- Keeps the spray of a driven wheel away from the electronics inside a robot's body.
- Datum: the floor plate's top face, on the robot's centreline, level with the axle; x outward, y along.
- Inside it: a tyre over x = 100 to 142, reaching y = ±72 and 59 mm up; a suspension bracket over x = 65 to 93, y = ±52, with screw heads up to 78 mm.
- A 30 mm high rib runs along the plate, with its outer face at x = 61.5. The outer shell's inner face is at x = 158.8. The plate's edge is bent up to 37 mm, inner face at x = 155.
- M4 studs at x = 100 and 142, y = ±92. Hexagon nuts, 10 across flats, lie on the plate at x = 80 and 120, y = ±92.
- Room: a sheet lies 88.8 mm up, and 4.5 mm cables must pass under it; connectors start at y = −82.
- Carries only itself and a few cables. 800 a year.

Rib, plate and shell already close part of the space round the wheel. What is missing is a roof, two end walls and an inner wall: one hood, cut and folded from 1.5 mm aluminium. It bears no load, so thin, light sheet that needs no paint will do.

The roof is 81.5 mm high, with 2 mm over the screw heads. The end walls, 158 mm apart outside, clear the tyre by 5.5 mm. The inner wall stops 20 mm above the plate. It overlaps the rib by 10 mm, so water running down it stays on the wheel's side. The outer edge ends 0.8 mm from the shell, and is cut back lower down to pass the plate's bent edge.

Feet at both ends take the studs in 5.2 mm holes, and 13 mm holes clear the nuts. The upright corners stay open by 0.5 mm, and about 4 mm at the top; that stops most spray, not a jet, and saves welding. At its foot each end wall also leaves two gaps, 5 mm high and about 4 mm wide, beside the rib and beside the plate's bent edge. Water can run out there along the plate; a dab of sealant in each, once the hood is fitted, keeps it in.

CAD program (FreeCAD, mm):

```python
"""Wheel housing. Hood over a tyre and its suspension; the rib, the base and the shell close it."""

import math

import FreeCAD as App
import Part
from FreeCAD import Vector

LENGTH = 480
PLATE = 3  # base and ribs
BASE_W = 316
BASE_FLANGE = 40
RIB_H = 30
GUARD_SCREWS = [(x, t * 92) for x in (80, 120) for t in (-1, 1)]
HOUSING_XS, HOUSING_L, HOUSING_H, HOUSING_T = (62, 158), 158, 81.5, 1.5
HOUSING_STUDS = [(x, t * 92) for x in (100, 142) for t in (-1, 1)]
FLOAT = {3: 4, 4: 5.2, 5: 6.2, 6: 7}  # screw holes that take up the tolerance of bends and welds


def block(x0, x1, y0, y1, z0, z1):
    corner = Vector(min(x0, x1), min(y0, y1), min(z0, z1))
    return Part.makeBox(abs(x1 - x0), abs(y1 - y0), abs(z1 - z0), corner)


def drill(d, spots):
    """Through holes, square to the XY plane."""
    return [Part.makeCylinder(d / 2, 2 * LENGTH, Vector(x, y, -LENGTH)) for x, y in spots]


def folded(points, t, normal, r=None):
    """Section of a folded sheet. The points follow one face, the metal lies to their left, r is the inside radius."""
    near = points
    ways = [(b - a).normalize() for a, b in zip(near, near[1:])]
    pairs = list(zip(ways[:1] + ways, ways + ways[-1:]))
    far = [p + normal.cross(a + b) * (t / (1 + a.dot(b))) for p, (a, b) in zip(near, pairs)]
    sides = []
    for side in (near, far):
        edges = []
        start = side[0]
        for p, (a, b) in list(zip(side, pairs))[1:-1]:
            outer = (a.cross(b).dot(normal) > 0) == (side is near)
            radius = (r or t) + (t if outer else 0)
            half = a.getAngle(b) / 2
            setback = radius * math.tan(half)
            middle = p + (b - a).normalize() * (radius / math.cos(half) - radius)
            edges.append(Part.makeLine(start, p - a * setback))
            edges.append(Part.Arc(p - a * setback, middle, p + b * setback).toShape())
            start = p + b * setback
        edges.append(Part.makeLine(start, side[-1]))
        sides.append(edges)
    ends = [Part.makeLine(near[-1], far[-1]), Part.makeLine(far[0], near[0])]
    return Part.Face(Part.Wire(sides[0] + ends[:1] + sides[1][::-1] + ends[1:]))


def hat(length, span, height, t, x):
    """Hat section square to the X axis, with its feet on z = 0; span and height are outside sizes."""
    a, b = length / 2, span / 2 - t
    points = [(-a, 0), (-b, 0), (-b, height - t), (b, height - t), (b, 0), (a, 0)]
    return folded([Vector(x, y, z) for y, z in points], t, Vector(1, 0, 0))


(x0, x1), y, t = HOUSING_XS, HOUSING_L / 2, HOUSING_T
bend, length, flange = 2 * t, HOUSING_L + 48, BASE_W / 2 - PLATE

hood = hat(length, HOUSING_L, HOUSING_H, t, x0 + bend + 1).extrude(Vector(x1 - x0 - bend - 1, 0, 0))
half_width = y - bend - 1.5
front_points = [(x0 + 2 * bend, HOUSING_H), (x0, HOUSING_H), (x0, RIB_H - 10)]
front = folded([Vector(px, half_width, pz) for px, pz in front_points], t, Vector(0, -1, 0))
front = front.extrude(Vector(0, -2 * half_width, 0))

walls = [block(x0, x0 + t, t + 0.5 - y, y - t - 0.5, RIB_H - 10, HOUSING_H - bend - 2)]
for s in (1, -1):
    walls.append(block(x0, x0 + 2 * bend, s * (y - t), s * y, bend + 2, HOUSING_H - bend - 2))
housing = hood.multiFuse([front] + walls).removeSplitter()

cuts = [
    block(flange - 0.5, x1, -length, length, 0, BASE_FLANGE - PLATE + 1),  # clear of the base's flange
    block(flange - PLATE - 1, x1, -length, length, 0, bend + 2),  # and of its bend
]
cuts += drill(FLOAT[4], HOUSING_STUDS)
cuts += drill(13, GUARD_SCREWS)
for tool in cuts:
    housing = housing.cut(tool)

result = housing.removeSplitter()
Part.show(result)
```
